A servo's third reduction, 53:12, needs its large wheel. It is carried by a separate pinion that drives the output gear. Take heights from where that pinion's full teeth end: a ground round step, 11 mm across, rises to 1.2, and above it the pinion's 16 teeth of module 0.6, 25°, shift +0.5, are turned down to 9.8 mm, up to 4.4.

The driver has 12 teeth, module 0.4, 25°, shift +0.35, at 13.3 mm centres, from −0.35 to 4.4. The output gear turns beneath at −0.35, and its shaft, 8.8 mm across, stands 15.8 mm from this wheel's axis. A fixed bush faces the top at 4.65.

Load: 7.6 N·m at stall for seconds, a third of it in normal work, both ways, greased. 30,000 wheels a year.

The output shaft limits this wheel. With 53 teeth of module 0.4 on 13.3 mm centres it is 22.35 mm across, which clears the shaft by 0.2 mm.

The face can then only grow in height. Between the output gear and the bush there are 5 mm; 4.4 mm of teeth leave 0.35 mm below and 0.25 mm of float above. Stall puts 7.6 / 0.0108 = 700 N on the teeth, with a contact stress of about 2,640 MPa. That is past the 2,400 MPa usually allowed for hardened flanks, and I accept it for seconds only, subject to test.

The steel is 16MnCr5, hobbed and case-hardened. The wheel must run true under this load, so a ground seat 1.2 mm deep presses on the 11 mm step. The other 3.2 mm is broached to the pinion's tooth form and carries the torque on the flanks.

The part in FreeCAD (millimetres):

```python
"""Third wheel."""

import math
import FreeCAD as App
import Part
from FreeCAD import Vector


class Gear:
    def __init__(self, module, teeth, shift, pressure, thinning):
        self.module = module
        self.teeth = teeth
        self.shift = shift
        self.pressure = pressure
        self.thinning = thinning


CENTRES_2 = 13.3
CENTRES_4 = 15.8
PINION_THINNING = 0.01  # the wheel gives the rest of the backlash


def involute(angle):
    return math.tan(angle) - angle


def mesh(module, teeth, centres, shift, pressure, backlash):
    """A pinion with this profile shift, and the wheel whose own shift brings the pair to these centres."""
    angle = math.radians(pressure)
    working = math.acos(module * sum(teeth) / 2 * math.cos(angle) / centres)
    shifts = (involute(working) - involute(angle)) * sum(teeth) / 2 / math.tan(angle)
    return Gear(module, teeth[0], shift, pressure, PINION_THINNING), Gear(module, teeth[1], round(shifts - shift, 3), pressure, round(backlash - PINION_THINNING, 3))


def tip_d(gear):
    return gear.module * (gear.teeth + 2 + 2 * gear.shift)


def root_d(gear):
    return tip_d(gear) - 4.5 * gear.module


_, WHEEL_3 = mesh(0.4, (12, 53), CENTRES_2, shift=0.35, pressure=25, backlash=0.04)
PINION_3, _ = mesh(0.6, (16, 36), CENTRES_4, shift=0.5, pressure=25, backlash=0.03)
ROOT_ROUND = 0.2  # the rounded root takes this share of the module
STUB_3 = 9.8
STUB_PRESS = 0.01  # a side
PILOT_3_D = 11
PILOT_3 = 1.2
STUB_CLEAR = 0.08  # at roots and tips, so that the flanks alone key these two
WHEEL_3_FACE = 4.4


def polar(radius, angle):
    return Vector(radius * math.cos(angle), radius * math.sin(angle), 0)


def half_tooth(gear, radius):
    """Half the angle that an involute tooth takes at this radius."""
    pressure, pitch_d = math.radians(gear.pressure), gear.module * gear.teeth
    roll = math.acos(min(pitch_d / 2 * math.cos(pressure) / radius, 1))
    thickness = gear.module * (math.pi / 2 + 2 * gear.shift * math.tan(pressure)) - gear.thinning
    return thickness / pitch_d + involute(pressure) - involute(roll)


def spline(points):
    curve = Part.BSplineCurve()
    curve.interpolate(points)
    return curve.toShape()


def teeth_outline(gear, across=None, grow=0, clear=0):
    """A spur gear with a tooth on +x; across tops the teeth, grow adds to every face, and clear to roots and tips."""
    root, tip = root_d(gear) / 2 + clear, (across or tip_d(gear)) / 2 + clear
    start = root + ROOT_ROUND * gear.module
    radii = [start + (tip - start) * k / 4 for k in range(5)]
    flank = [(r + grow, half_tooth(gear, r) + grow / r) for r in radii]
    (foot_r, foot), (tip_r, land) = flank[0], flank[-1]
    pitch = 2 * math.pi / gear.teeth
    edges = []
    for at in (k * pitch for k in range(gear.teeth)):
        edges.append(spline([polar(r, at - a) for r, a in flank]))
        edges.append(Part.Arc(polar(tip_r, at - land), polar(tip_r, at), polar(tip_r, at + land)).toShape())
        edges.append(spline([polar(r, at + a) for r, a in reversed(flank)]))
        edges.append(Part.Arc(polar(foot_r, at + foot), polar(root + grow, at + pitch / 2), polar(foot_r, at + pitch - foot)).toShape())
    return Part.Face(Part.Wire(edges))


wheel = teeth_outline(WHEEL_3).extrude(Vector(0, 0, WHEEL_3_FACE))
wheel = wheel.cut(teeth_outline(PINION_3, STUB_3, -STUB_PRESS, STUB_CLEAR).extrude(Vector(0, 0, WHEEL_3_FACE)))
wheel = wheel.cut(Part.makeCylinder(PILOT_3_D / 2 - STUB_PRESS, PILOT_3))

result = wheel
Part.show(result)
```
